- Covers the button cells in a toy's back. By IEC 62115 it opens only with a tool, and its screw must stay with it.
- Datum: the middle of the door's seat in the shell; up is toward the toy's head, depth is inward.
- Recess: 24.2 mm wide and 26.2 mm high at its floor, 1.3 mm deep, opening by 3° a side, with round corners.
- Lower edge: a slot 8.6 mm wide, from 9.85 to 13.05 mm below the middle. The shell's wall beyond it is 2.5 mm thick; its underside lies 1.2 mm deeper than the door's seat and can be reached under.
- Screw: 8.8 mm above the middle; thread 2.3 mm, neck 1.6 mm across and 7 mm long, head 4.4 mm across and 1.9 mm high. The shell has a well for it, 7.4 mm across and 1.8 mm deep.
- Must resist fingers and drops. 100,000 a year.

One screw is the least a parent has to undo, so the other end gets a hook. It is 8 mm wide and reaches 1.2 mm past the door's lower edge, with 0.2 mm of play under the shell's wall. The door tilts in, swings shut and can't be lifted there.

The panel is 24 × 26 mm and 1.3 mm thick, in ABS, so it fills the recess flush, with less than 0.2 mm round it. A finger finds no edge.

At the screw the door dips into the shell's well. That sinks the 1.9 mm head level with the surface and leaves a 1.2 mm floor under it. The hole is 1.8 mm: the 2.3 mm thread cuts its way through once, at assembly, and the 1.6 mm neck then floats in it. When undone, the screw stays in the door.

The hook and the dip both release with a mould parting that steps down at each of them.

CAD program (build123d, mm):

```python
"""Cell door. The screw cuts its way through the narrow hole once; its neck then floats there, and it cannot be lost (IEC 62115)."""

import math
from build123d import *

WALL = 1.3
PLAY = 0.1  # a side, between mouldings
LENS = 1.2
PILOT_D = 1.8
WELL_D = 5.2
DOOR, DOOR_Z, DOOR_SCREW_Z, DOOR_SINK, HOOK_WIDTH = (24, 26), 69, 77.8, 1.8, 8


def slope(degrees):
    return math.tan(math.radians(degrees))


def pin(at, d, start, end, taper=0):
    """A round pin along z, d across at start; a positive taper widens it toward its end."""
    place, length = Plane((*at[:2], start), x_dir=(0.6, 0.8, 0), z_dir=(0, 0, end - start)), abs(end - start)
    return Solid.make_cone(d / 2, d / 2 + length * slope(taper), length, place) if taper else Solid.make_cylinder(d / 2, length, place)


screw, edge, under = (0, DOOR_SCREW_Z - DOOR_Z), -DOOR[1] / 2, -LENS - 2 * PLAY
with BuildPart() as door:
    with BuildSketch():
        RectangleRounded(*DOOR, 2)
    extrude(amount=WALL)
    add(pin(screw, WELL_D + 1.8, -DOOR_SINK, 0, 3))
    add([pin(screw, WELL_D - 0.4, LENS - DOOR_SINK, WALL, 3), pin(screw, PILOT_D, -DOOR_SINK, WALL)], mode=Mode.SUBTRACT)
    # The hook that goes under the shell's wall
    with BuildSketch(Plane.YZ):
        Polygon((edge, 0), (edge, under), (edge - 1.2, under), (edge - 1.2, under - 1), (edge + 1.1, under - 1), (edge + 1.2, 0), align=None)
    extrude(amount=HOOK_WIDTH / 2, both=True)

result = door.part
```
